Inside a robot's oil-filled wrist, this shaft joins a mitre gear to a helical gear and carries up to 30 N m either way at 3,200 rpm, with up to 1 kN of thrust from the mitre; each robot has two, so 600 are needed a year. Measured along its axis from the point where the mitre gears' axes meet, the mitre gear fills 22 to 38 mm, a loose spacer 38 to 59 mm, ball bearings 59 to 71 mm and 100 to 112 mm, and the helical gear 112 to 136 mm. All have 20 mm bores, the gears are keyed with 6 × 6 × 14 mm keys, everything must be held endways, and a cover stands 144 mm out.

Everything on this shaft slides on from one end or the other, so one thick length in the middle can locate it all. The 25 mm body from 71 to 100 mm gives each bearing a shoulder. A circlip groove at 22 mm and another at 136 mm close the two stacks, and thrust either way ends on a shoulder or a clip.

The keyways are 3.5 mm deep. Taking only the 16.5 mm core, 30 N m gives about 34 MPa in shear. At the keyway's sides the round shaft leaves 3.05 mm of that depth, so the key presses on its 8 mm of straight flank with 3,000 N ÷ 24.4 mm² ≈ 123 MPa. Hardened 42CrMo4 keeps those flanks sound as the drive reverses.

The 25 mm body comes out of 1 inch bright bar with little waste. The seats are ground to 20.012 mm, a light press in the bearings. The shaft ends at 139.5 mm, clear of the cover.

CAD program (build123d, mm):

```python
"""Long cross shaft."""

import math
from collections import namedtuple
from build123d import *

FOREARM_LENGTH = 1500
STOCK = 4  # machining allowance on castings
LEAD_IN = 1
TIGHT = 0.012  # k6 on a shaft
PITCH = {3: 0.5, 4: 0.7, 5: 0.8, 6: 1, 8: 1.25, 10: 1.5, 12: 1.75, 16: 2}
DRILL_POINT, JIG_DRILL_POINT = 140, 118
Key = namedtuple("Key", "width height length depth room")
SMALL_KEY, BIG_KEY = Key(6, 6, 14, 3.5, 2.6), Key(10, 8, 36, 5, 3.3)  # DIN 6885
CIRCLIP = {20: (19, 1.2, 4, 2.6), 40: (38.8, 1.5, 0, 2.3)}  # DIN 471, and the lugless ring SW 40: groove, thickness, lug, back
Seat = namedtuple("Seat", "name face d depth cored fit over at", defaults=(0, False, STOCK, [(0, 0)]))


def polar(radius, angle):
    return radius * math.cos(math.radians(angle)), radius * math.sin(math.radians(angle))


def bolt_circle(d, count, first=None):
    return [polar(d / 2, (180 / count if first is None else first) + 360 * k / count) for k in range(count)]


def top(height, on=Plane.XY, x=0, y=0):
    """The plane at that height that looks along the frame's z."""
    return Plane(on.from_local_coords((x, y, height)), on.x_dir, on.z_dir)


def under(height, on=Plane.XY, x=0, y=0):
    """The plane at that height that looks against the frame's z."""
    return Plane(on.from_local_coords((x, y, height)), on.x_dir, -on.z_dir)


def radial(radius, angle, height, on=Plane.XY, rise=0):
    """The plane that touches a barrel or cone about the frame's z."""
    return Plane(on.location * Rot(0, 0, angle) * Pos(radius, 0, height) * Rot(0, 90 - rise, 0))


def outline(points, on=Plane.XY):
    """A sketch through (x, y) or (x, y, corner radius)."""
    flat = [p[:2] for p in points]
    clockwise = sum(a[0] * b[1] - a[1] * b[0] for a, b in zip(flat, flat[1:] + flat[:1])) < 0
    with BuildSketch(on) as sketch:
        Polygon(*(flat[::-1] if clockwise else flat), align=None)
        for x, y, radius in (p for p in points if len(p) == 3):
            fillet(sketch.vertices().sort_by_distance((x, y, 0))[0], radius)
    return sketch.sketch


def turn(profile, on=Plane.XY, mode=Mode.ADD, angle=360):
    """Revolves (radius, height) about the frame's z."""
    revolve(outline(profile, Plane(on.origin, on.x_dir, -on.y_dir)), Axis(on.origin, on.z_dir), angle, mode=mode)


def stadium(x0, x1, radius, on):
    with BuildSketch(on) as sketch:
        with Locations(((x0 + x1) / 2, 0)):
            SlotCenterToCenter(x1 - x0, 2 * radius)
    return sketch.sketch


def drilled(holes):
    """Diameter and full depth of the drill that opens these holes."""
    pitch = holes.pitch or PITCH.get(holes.d)
    if holes.kind == "tap":
        return round(holes.d - pitch + 0.01, 1), holes.depth + (0 if holes.through else 3 * pitch)
    if holes.kind == "ream":
        return round(holes.d) - 0.3, holes.depth + (0 if holes.through else 0.5)
    return holes.d, holes.depth


def machine(*features):
    """Cuts seats and holes out of the part in hand."""
    cutters = []
    for f in features:
        r = f.d / 2
        if isinstance(f, Seat):
            mouth = [(r, -LEAD_IN), (r + LEAD_IN, 0), (r + LEAD_IN, 0.5), (0, 0.5)] if f.fit else [(r, f.over + 0.5), (0, f.over + 0.5)]
            profile = [(0, -f.depth), (r, -f.depth), *mouth]
        else:
            d, depth = drilled(f)
            point = [(0, -depth - d / 2 / math.tan(math.radians((DRILL_POINT if f.kind == "tap" else JIG_DRILL_POINT) / 2))), (d / 2, -depth)]
            step = [] if f.kind == "drill" else [(d / 2, -f.depth), (r, -f.depth)]
            profile = [*([(0, -f.depth - 1), (r, -f.depth - 1)] if f.through else point + step), (r, 1), (0, 1)]
        with BuildPart(mode=Mode.PRIVATE) as cutter:
            turn(profile)
        cutters += [cutter.solid().moved(f.face.location * Pos(*p)) for p in f.at]
    add(cutters, mode=Mode.SUBTRACT)


def ring(outer, inner, low, high, edge=0.5):
    """The profile of a plain ring or disc with its edges broken."""
    a, b = inner / 2, outer / 2
    outside = [(b - edge, low), (b, low + edge), (b, high - edge), (b - edge, high)]
    return outside + ([(a + edge, high), (a, high - edge), (a, low + edge), (a + edge, low)] if inner else [(0, high), (0, low)])


Motor = namedtuple("Motor", "square flange length pilot screw holes shaft shaft_length rotor")
BIG_MOTOR = Motor(190, 18, 320, 180, 12, bolt_circle(215, 4), 32, 58, 100)
ARM_NOSE = 560
PLATE_THICK = 16
WEB = (997, 1024)
BEARING = (20, 42, 12)  # 6004
SEAL = (25, 35, 7)
PLATE_REAR = ARM_NOSE - PLATE_THICK / 2
APEX = -216  # from the wrist's centre to the mitre gears in the fork's root; this shaft's own z = 0 is where its mitre gears' axes meet
POCKET_FLOOR = 106
CHEEK_FACE = 138
CARTRIDGE_NOSE = 59
INPUT_SEAT = 78  # from the apex to the input cartridge's flange


def groove(root, low, high, d):
    turn([(root / 2, low), (d / 2 + 1, low), (d / 2 + 1, high), (root / 2, high)], mode=Mode.SUBTRACT)


UNIVERSAL_FRONT = 470
UNIVERSAL_GAP = 20
SHAFT_REAR = UNIVERSAL_FRONT + UNIVERSAL_GAP
HUB_FIT = 0.02
ROOT = FOREARM_LENGTH + APEX
CARTRIDGE_COLLAR = 6
CARTRIDGE_BACK, INPUT_BACK = POCKET_FLOOR + CARTRIDGE_COLLAR, INPUT_SEAT + CARTRIDGE_COLLAR
TRAIN_TOP = CHEEK_FACE - 2
MITRE_FRONT, MITRE_BACK, NEST_FLOOR = 22, 38, 43.5  # from the apex: the small gear's faces, and the floor of the large one
BEFORE, BEYOND = -1, 1  # a circlip lies before or beyond the face that it holds
Shaft = namedtuple("Shaft", "d start end keys clips bore body", defaults=((), 0, ()))  # body: from, to of the thicker length between its bearings
BODY_D, BODY_LEAD = SEAL[0], (1, 3.5)  # the cone at each end of the body is for a seal's lip on sister shafts; no seal runs on this one
SHORT_BODY = (CARTRIDGE_NOSE + BEARING[2], CARTRIDGE_BACK - BEARING[2])
TUBE_SHAFT = Shaft(40, WEB[1] - 9, ROOT - MITRE_BACK - 1.1, [WEB[1] + 9, ROOT - NEST_FLOOR - 8],
                   [(WEB[1] + 18, BEYOND), (ROOT - INPUT_BACK, BEFORE), (ROOT - NEST_FLOOR, BEYOND)], 23)
NEEDLE_D = 26
NEEDLE_SEAT = 13
THRUST_WASHER, THRUST_CAGE = (20.1, 35, 1), (20.1, 35, 2)  # AS 2035, AXK 2035
THRUST_SEAT_D, THRUST_SEAT = THRUST_WASHER[1] + 0.5, THRUST_WASHER[2] + THRUST_CAGE[2]
THRUST_FLOORS = [under(TUBE_SHAFT.start + THRUST_SEAT), top(TUBE_SHAFT.end - THRUST_SEAT)]
LONG_CROSS_SHAFT = Shaft(20, MITRE_FRONT - 3.5, TRAIN_TOP + 3.5, [MITRE_FRONT + 8, TRAIN_TOP - 12], [(MITRE_FRONT, BEFORE), (TRAIN_TOP, BEYOND)], body=SHORT_BODY)


def key_of(d):
    return BIG_KEY if d == BIG_MOTOR.shaft else SMALL_KEY


def key_bed(d, z):
    return radial(d / 2 - key_of(d).depth, 0, z)


def key_outline(key, on):
    return stadium((key.width - key.length) / 2, (key.length - key.width) / 2, key.width / 2, on)


def clip_grooves(shaft):
    return [(CIRCLIP[shaft.d][0], *sorted((z, z + side * (CIRCLIP[shaft.d][1] + 0.1)))) for z, side in shaft.clips]


def shaft_steps(shaft):
    """Diameter, from and to of each ground length."""
    seat = shaft.d + TIGHT
    if not shaft.body:
        return [(seat, shaft.start, shaft.end)]
    stub = [(shaft.d - HUB_FIT, shaft.start, PLATE_REAR)] if shaft.start == SHAFT_REAR else []
    return [*stub, (seat, PLATE_REAR if stub else shaft.start, shaft.body[0]), (BODY_D, *shaft.body), (seat, shaft.body[1], shaft.end)]


def shaft_profile(shaft):
    if not shaft.body:
        return ring(shaft.d + TIGHT, shaft.bore, shaft.start, shaft.end, 0.7)
    drop, run = BODY_LEAD
    (first, _), *between, (last, _) = [p for d, low, high in shaft_steps(shaft) for r in [d / 2]
                                       for p in ([(r - drop, low), (r, low + run), (r, high - run), (r - drop, high)] if d == BODY_D else [(r, low), (r, high)])]
    return [(0, shaft.start), (first - 0.7, shaft.start), (first, shaft.start + 0.7), *between, (last, shaft.end - 0.7), (last - 0.7, shaft.end), (0, shaft.end)]


shaft = LONG_CROSS_SHAFT

with BuildPart() as piece:
    turn(shaft_profile(shaft))
    if shaft.bore:
        for floor in THRUST_FLOORS:
            machine(Seat("thrust bearing", floor.offset(THRUST_SEAT), THRUST_SEAT_D, THRUST_SEAT), Seat("needle bearing", floor, NEEDLE_D, NEEDLE_SEAT, fit=True))
    for sizes in clip_grooves(shaft):
        groove(*sizes, shaft.d)
    for z in shaft.keys:
        extrude(key_outline(key_of(shaft.d), key_bed(shaft.d, z)), 10, mode=Mode.SUBTRACT)

result = piece.part
```
